A fan below the suction motor of a climbing robot draws about 10 L/s down through it. We need a cover that makes this air pass the motor controller's heat sink first, and keeps fingers off the spinning motor.

Datum: motor axis at the top of its 4 mm mounting plate; x right, y rearward, z up.

- Motor: 42 mm diameter, 50 mm high, outside rotating.
- Leads: three of 4.2 mm, side by side at 4.4 mm pitch, leaving along +x at z = 3.5.
- Plate: M3 threads at (15.2, 26.6) and (−15.2, −26.6). M3 × 8 screws must not come out below.
- Heat sink: rear face at y = −39, x 14 to 62, air passages z 54 to 64.5.
- Housing wall at y = −39 up to z = 54; cross members from |y| = 64.

Expect air at up to 85 °C and spray. Ten a year.

The air has to turn from a flat heat sink into a round motor, so the cover is a cylinder with a flat snout on top. Printed in nylon powder it is one piece without a mould, and PA12 stands 85 °C at this small load.

The 45 mm bore leaves 1.5 mm round the rotating motor. Walls are 1.2 mm. The closed roof leaves 14.8 mm above the motor for the air to spread. The snout is 48 mm wide, as the heat sink is, and its mouth stops 0.6 mm short of the fins, so little air enters from the side.

A foot 10 mm wide and 4.5 mm thick reaches both screws; an M3 × 8 then has 3.5 mm in the 4 mm plate and stays inside it. A notch of 13.6 × 6 mm lets the three leads out and leaves no room for a finger.

The part in CadQuery (millimetres):

```python
"""Motor cowl."""

from math import atan2, cos, degrees, hypot, radians, sin
import cadquery as cq

SIDES = (-1, 1)
m3_clear = 3.4
rail_z = 24
rail_h = 20
rail_top = rail_z + rail_h
cross_y = 70
spider_arm = 10
spider_x = 40
cowl_screw_at = 0.38
duct_d, duct_wall, cowl_foot_t, lead_notch = 45, 1.2, 4.5, (13.6, 6)  # the cooling fan draws air through the controller's fins, the cowl, the windings and the spider
lid_top = 98
rack_at = (38, -56)
rack_w = 48
rack_l = 34
rack_h = 12
cowl_mouth_y = rack_at[1] + rack_l / 2 + 0.6


def polar(r, angle):
    return r * cos(radians(angle)), r * sin(radians(angle))


def strap(a, b, width):
    """A strip with round ends about two points."""
    dx, dy = b[0] - a[0], b[1] - a[1]
    return (
        cq.Workplane("XY")
        .center((a[0] + b[0]) / 2, (a[1] + b[1]) / 2)
        .slot2D(hypot(dx, dy) + width, width, degrees(atan2(dy, dx)))
    )


cowl_screws = [(side * spider_x * cowl_screw_at, side * cross_y * cowl_screw_at) for side in SIDES]


def cowl_plan(z, height):
    """Round the motor, with a snout to the back of the controller's fins."""
    r, left, right = duct_d / 2 + duct_wall, rack_at[0] - rack_w / 2, rack_at[0] + rack_w / 2
    snout = (
        cq.Workplane("XY", origin=(0, 0, z))
        .polyline([polar(r - 1, 225), (left, cowl_mouth_y), (right, cowl_mouth_y), (right, cowl_mouth_y + 4), polar(r - 1, 20)])
        .close()
        .extrude(height)
    )
    return cq.Workplane("XY", origin=(0, 0, z)).circle(r).extrude(height).union(snout)


floor = lid_top - rail_top - duct_wall
inside_h = rack_h - duct_wall

inside = (
    cowl_plan(floor + duct_wall, inside_h)
    .faces("<Z")
    .wires()
    .toPending()
    .offset2D(-duct_wall, "arc")
    .extrude(inside_h, combine=False)
)
mouth = (
    cq.Workplane("XY", origin=(rack_at[0], cowl_mouth_y, floor + duct_wall))
    .rect(rack_w - 2 * duct_wall, 3 * duct_wall)
    .extrude(inside_h)
)
bore = cq.Workplane("XY").circle(duct_d / 2).extrude(floor + duct_wall)
notch = cq.Workplane("XY", origin=(duct_d / 2, 0, 0)).box(10, *lead_notch, centered=(True, True, False))
screw_holes = cq.Workplane("XY").pushPoints(cowl_screws).circle(m3_clear / 2).extrude(cowl_foot_t)

cowl = (
    cowl_plan(floor, rack_h + duct_wall)
    .union(cq.Workplane("XY").circle(duct_d / 2 + duct_wall).extrude(floor))
    .union(strap(*cowl_screws, spider_arm).extrude(cowl_foot_t))
    .cut(inside)
    .cut(mouth)
    .cut(bore)
    .cut(notch)
    .cut(screw_holes)
)

result = cowl
```
